The operator of a band saw sets the blade guides to just above the board, and wants to read that height. We need the scale, 3,000 a year.

It goes on the front of a painted red steel guard that moves with the guides. The flat there is 25 mm wide and 406 mm tall. A fixed pointer stands in front of it; it comes in from the left, and its tip is 14 mm from the flat's left edge. Taking the guard's foot as datum, the pointer's tip is 348.8 mm up when the guides are 10 mm above the table, and 28.8 mm up when they are 330 mm above it.

It should be readable to 5 mm at arm's length, in sawdust and under a lamp, and survive wiping. Nothing may stand more than 2 mm off the guard, since the pointer passes close.

The guard rises past a fixed pointer, so the scale counts downward: zero is at the top and 330 at the foot. Ticks come every 5 mm, 5 mm long, and every 10 mm they grow to 9 mm so that the eye can count them, except where a figure stands.

Ticks alone miss the need: a height of 200 mm must then be counted off over twenty like ticks, so it can't be read at arm's length. So figures 4 mm tall stand at every 50 mm, and the eye never counts more than three long ticks from one of them. They are engraved right of the pointer's tip; left of the ticks the pointer would hide the very figure it points at. To make room, the ticks at every 50 mm stay 5 mm long, with the figures 1 mm beyond them. A figure is 2.2 mm wide, with 0.5 mm to the next, so a number of three figures takes 3 x 2.2 + 2 x 0.5 = 7.6 mm and ends 9 + 5 + 1 + 7.6 = 22.6 mm from the strip's left edge. A strip 20 mm wide is 2.6 mm too narrow for that; mine is 24 mm wide, which the flat still takes.

The strip is 24 x 340 mm, which fits the flat and leaves 5 mm beyond the first and last tick. Its zero belongs 358.8 mm above the guard's foot, and its left edge on that of the flat, so that the pointer's tip reaches to the end of the short ticks.

I use 0.46 mm aluminium sheet. It lies flat when glued and keeps well under the pointer. One laser set-up engraves the ticks, 0.25 mm wide, and the figures, in strokes 0.5 mm wide, all 0.25 mm deep, and cuts the outline, so ticks, figures and edges agree. Engraved lines survive wiping where print would wear. White paint sets the strip off from the red guard. It goes on before the laser, and the engraving is then filled with black paint, since bare aluminium hardly shows against white under a lamp. The fill lies below the face, out of the cloth's way.

The model, in CadQuery:

```python
"""Height scale. Zero is at the origin, and reads the height of the guides over the table.
The engraving is filled with black paint."""

import cadquery as cq

LABEL_T = 0.46
HEIGHT_TICKS = [(k, 9 if k % 10 == 0 and k % 50 else 5) for k in range(0, 331, 5)]  # place, length; short where a figure stands
FIGURE_X, FIGURE_W, FIGURE_H, FIGURE_GAP, STROKE_W = 5, 2.2, 4, 0.5, 0.5  # the first figure starts 1 mm beyond the short ticks
SIDE, TOP = (FIGURE_W - STROKE_W) / 2, (FIGURE_H - STROKE_W) / 2  # outer strokes, from the middle of a figure

# Strokes of each figure: level ones, and upright ones above and below its middle; places in SIDE and TOP
LEVEL = {"0": [(0, 1), (0, -1)], "1": [], **{figure: [(0, 1), (0, 0), (0, -1)] for figure in "235"}}
UPPER = {"0": [(-1, 0.5), (1, 0.5)], "1": [(0, 0.5)], "2": [(1, 0.5)], "3": [(1, 0.5)], "5": [(-1, 0.5)]}
LOWER = {"0": [(-1, -0.5), (1, -0.5)], "1": [(0, -0.5)], "2": [(-1, -0.5)], "3": [(1, -0.5)], "5": [(1, -0.5)]}


def ticks(length):
    """The engraving of all the lines of one length."""
    places = [(length / 2 - 1, -k) for k, tick_length in HEIGHT_TICKS if tick_length == length]
    return (
        cq.Workplane("XY", origin=(0, 0, LABEL_T))
        .pushPoints(places)
        .rect(length, 0.25)
        .extrude(-0.25)
    )


def strokes(kind, width, height):
    """The engraving of all the figures' strokes of one kind."""
    places = [
        (FIGURE_X + FIGURE_W / 2 + n * (FIGURE_W + FIGURE_GAP) + u * SIDE, v * TOP - k)
        for k in range(0, 331, 50)
        for n, figure in enumerate(str(k))
        for u, v in kind[figure]
    ]
    return (
        cq.Workplane("XY", origin=(0, 0, LABEL_T))
        .pushPoints(places)
        .rect(width, height)
        .extrude(-0.25)
    )


result = (
    cq.Workplane("XY")
    .box(24, 340, LABEL_T, centered=False)
    .translate((-10, -335, 0))
    .cut(ticks(5))
    .cut(ticks(9))
    .cut(strokes(LEVEL, FIGURE_W, STROKE_W))
    .cut(strokes(UPPER, STROKE_W, TOP + STROKE_W))
    .cut(strokes(LOWER, STROKE_W, TOP + STROKE_W))
)
```
